Three pivots of a riding simulator each have a potentiometer over the end of the shaft, driven through a flexible coupling; 120 holders are needed a year. The holder sits on two M5 standoffs, 68 mm apart, with the shaft's axis midway between them. The potentiometer is 24 mm across and has an M8 neck 8 mm long, a nut 2.5 mm thick, and a locating tab that stands 1.5 mm high, 11.5 mm from the axis. The only load is the sensor's own friction and the shaking of the horse.

With so little load, the plate only has to stay flat and stop the sensor from turning. Steel sheet of 2 mm, laser-cut and zinc-plated, is enough. It leaves 6 mm of the sensor's neck for the 2.5 mm nut, and it is thicker than the locating tab is high, so the tab sits fully inside its hole.

The outline follows the parts it holds: 32 mm wide at the middle, to back the 24 mm body, and narrowing to 9 mm radius round each standoff. Overall it is 86 mm long.

The centre hole is 8.3 mm, and a 3 mm hole takes the tab. The two fixing holes are 5.5 mm, so the plate can shift by a quarter of a millimetre as the sensor is lined up; the coupling takes what error is left.

CAD program (FreeCAD, mm):

```python
"""Sensor plate. Holds a potentiometer over the end of a shaft."""

import math
import FreeCAD as App
import Part
from FreeCAD import Vector

SIDES = (1, -1)
CLEAR = {3: 3.4, 4: 4.5, 5: 5.5, 6: 6.6, 8: 9, 10: 11}
POT_SPAN = 68
POT_PLATE = 2


def holes(d, *points):
    """Round holes through the plate."""
    return [Part.makeCylinder(d / 2, POT_PLATE, Vector(x, y, 0)) for x, y in points]


def belted(*discs):
    """The outline that a band makes round discs (x, y, radius), given counter-clockwise."""
    runs = []
    for (ax, ay, ar), (bx, by, br) in zip(discs, discs[1:] + discs[:1]):
        turn = math.atan2(by - ay, bx - ax) - math.acos((ar - br) / math.hypot(bx - ax, by - ay))
        run = [Vector(x + r * math.cos(turn), y + r * math.sin(turn), 0) for x, y, r in ((ax, ay, ar), (bx, by, br))]
        runs.append((turn, run))
    edges = []
    for (turn, run), (next_turn, following), (x, y, r) in zip(runs, runs[1:] + runs[:1], discs[1:] + discs[:1]):
        edges.append(Part.LineSegment(*run).toShape())
        if run[1].distanceToPoint(following[0]) > 1e-6:
            middle = turn + (next_turn - turn) % (2 * math.pi) / 2
            through = Vector(x + r * math.cos(middle), y + r * math.sin(middle), 0)
            edges.append(Part.Arc(run[1], through, following[0]).toShape())
    return Part.Face(Part.Wire(edges))


POT_HOLES = [(s * POT_SPAN / 2, 0) for s in SIDES]

outline = belted((-POT_SPAN / 2, 0, 9), (0, -2, 14), (POT_SPAN / 2, 0, 9), (0, 2, 14))
plate = outline.extrude(Vector(0, 0, POT_PLATE))
plate = plate.cut(
    holes(8.3, (0, 0))
    + holes(3, (11.5, 0))  # for its locating tab
    + holes(CLEAR[5], *POT_HOLES)
)

result = plate
Part.show(result)
```
